- Gripping surface of a prosthetic finger; it also passes the grip force to a sensor beneath it.
- It lies on a flat metal seat 17 long and 11 to 11.6 wide. Datum: the seat's front end, with x backward.
- On the seat is a round film sensor, 7.6 across and 0.4 thick, centred at x 8. Its solder joints and lead lie in a groove of the seat, 1.9 wide and 1.9 deep, which runs from the sensor's rear edge to the seat's back end.
- Up to 20 N in a pinch, on anything from a pen to a wet glass.
- Skin grease, food, soap and rain.
- Four like pads per hand, 800 a year; worn ones are replaced in the workshop.

Grease and soap rule out natural rubber, so the pad is nitrile. With 800 alike a year, a small compression mould is worth cutting.

The back is flat, to be bonded on the seat. A round recess, 7.8 across and 0.4 deep at x 8, takes the sensor flush, so the rubber rests on sensor and metal together. Above it the pad rises to 5.1, which leaves 4.7 of rubber to wrap round a pen or an edge.

In plan it is 17.5 long and up to 12.2 wide, so it covers the seat's edges and no metal touches the object first. The section is a full oval, and the front closes in a dome 5.5 deep, so the fingertip can pick up small things at a slant. The back end is lower and narrower.

The part in CadQuery (millimetres):

```python
"""Finger pad. The origin is at the seat's front end; x runs forward here, so the sensor lies at x -8, and y rises from the seat."""

import math
import cadquery as cq

PAD_L, SENSOR_X, SENSOR_D, SENSOR_T = 17, -8, 7.6, 0.4
PAD_ROWS = ((-PAD_L, -3.6, 3.6, -5.6, 5.6, 2.5), (-12, -4.8, 4.8, -6.1, 6.1, 2.5), (-6, -4.8, 4.8, -6.1, 6.1, 2.5), (0.5, -4.8, 4.8, -6.1, 6.1, 2.5))


def ring(a, b, n, plane):
    """A closed outline with half axes a and b. n: 2 an ellipse, 3 full, 6 nearly square."""
    turns = [k * math.pi / 400 for k in range(401)]
    fine = [cq.Vector(a * abs(math.sin(t)) ** (2 / n) * (0 < k < 400), -b * math.copysign(abs(math.cos(t)) ** (2 / n), math.cos(t)), 0) for k, t in enumerate(turns)]
    run = [0]
    for p, q in zip(fine, fine[1:]):
        run.append(run[-1] + (q - p).Length)
    points = [fine[0]]
    for k in range(1, 12):
        s = run[-1] * k / 12
        i = sum(r <= s for r in run) - 1
        points.append(fine[i] + (fine[i + 1] - fine[i]) * ((s - run[i]) / (run[i + 1] - run[i])))
    points.append(fine[-1])
    way = cq.Vector(run[-1] / 12, 0, 0)
    edges = [cq.Edge.makeSpline([p * side for p in points], tangents=[way * side, way * -side], parameters=list(range(13)), scale=False) for side in (1, -1)]
    return cq.Wire.assembleEdges(edges).moved(cq.Location(plane))


def dome(row, depth):
    """Rows that close an end over that depth."""
    x, y0, y1, z0, z1, n = row
    y, z = (y0 + y1) / 2, (z0 + z1) / 2
    return [(x + depth * (1 - math.sqrt(1 - f * f)), y + (y0 - y) * f, y + (y1 - y) * f, z + (z0 - z) * f, z + (z1 - z) * f, n) for f in (0.15, 0.3, 0.45, 0.6, 0.75, 0.87, 0.96, 1)]


def even(rows, count):
    """Rows at even steps, on curves that pass through the given ones and never overshoot them."""
    steps = [math.hypot(b[0] - a[0], max(abs(v - u) for u, v in zip(a[1:5], b[1:5]))) for a, b in zip(rows, rows[1:])]
    rates = [[(v - u) / h for u, v in zip(a, b)] for a, b, h in zip(rows, rows[1:], steps)]
    slopes = [rates[0], *([2 * p * q / (p + q) if p * q > 0 else 0 for p, q in zip(a, b)] for a, b in zip(rates, rates[1:])), rates[-1]]
    out = []
    for i in range(count):
        s, k = i * sum(steps) / (count - 1), 0
        while k < len(steps) - 1 and s > steps[k]:
            s, k = s - steps[k], k + 1
        t, h = s / steps[k], steps[k]
        out.append([(1 + 2 * t) * (1 - t) ** 2 * a + t * (1 - t) ** 2 * h * p + t * t * (3 - 2 * t) * b + t * t * (t - 1) * h * q
                    for a, b, p, q in zip(rows[k], rows[k + 1], slopes[k], slopes[k + 1])])
    return out


def skin(rows, end, count=20):
    """A smooth solid along x through rows (x, y0, y1, z0, z1, n). end: depth of a dome there."""
    laid = [*rows[:-1], *dome(rows[-1], -end)[::-1]]
    return cq.Solid.makeLoft([
        ring((y1 - y0) / 2, (z1 - z0) / 2, n, cq.Plane(origin=(x, (y0 + y1) / 2, (z0 + z1) / 2), xDir=(0, 1, 0), normal=(1, 0, 0)))
        for x, y0, y1, z0, z1, n in even(laid, count)
    ])


below = cq.Workplane("XY").box(PAD_L + 3, 8, 16, centered=(False, False, True)).translate((-PAD_L - 1, -8, 0))
sensor = cq.Workplane("XZ", origin=(SENSOR_X, 0, 0)).circle((SENSOR_D + 0.2) / 2).extrude(-SENSOR_T)

rubber = cq.Workplane(obj=skin(PAD_ROWS, end=5.5)).translate((0, 0.3, 0)).cut(below).cut(sensor)

result = rubber
```
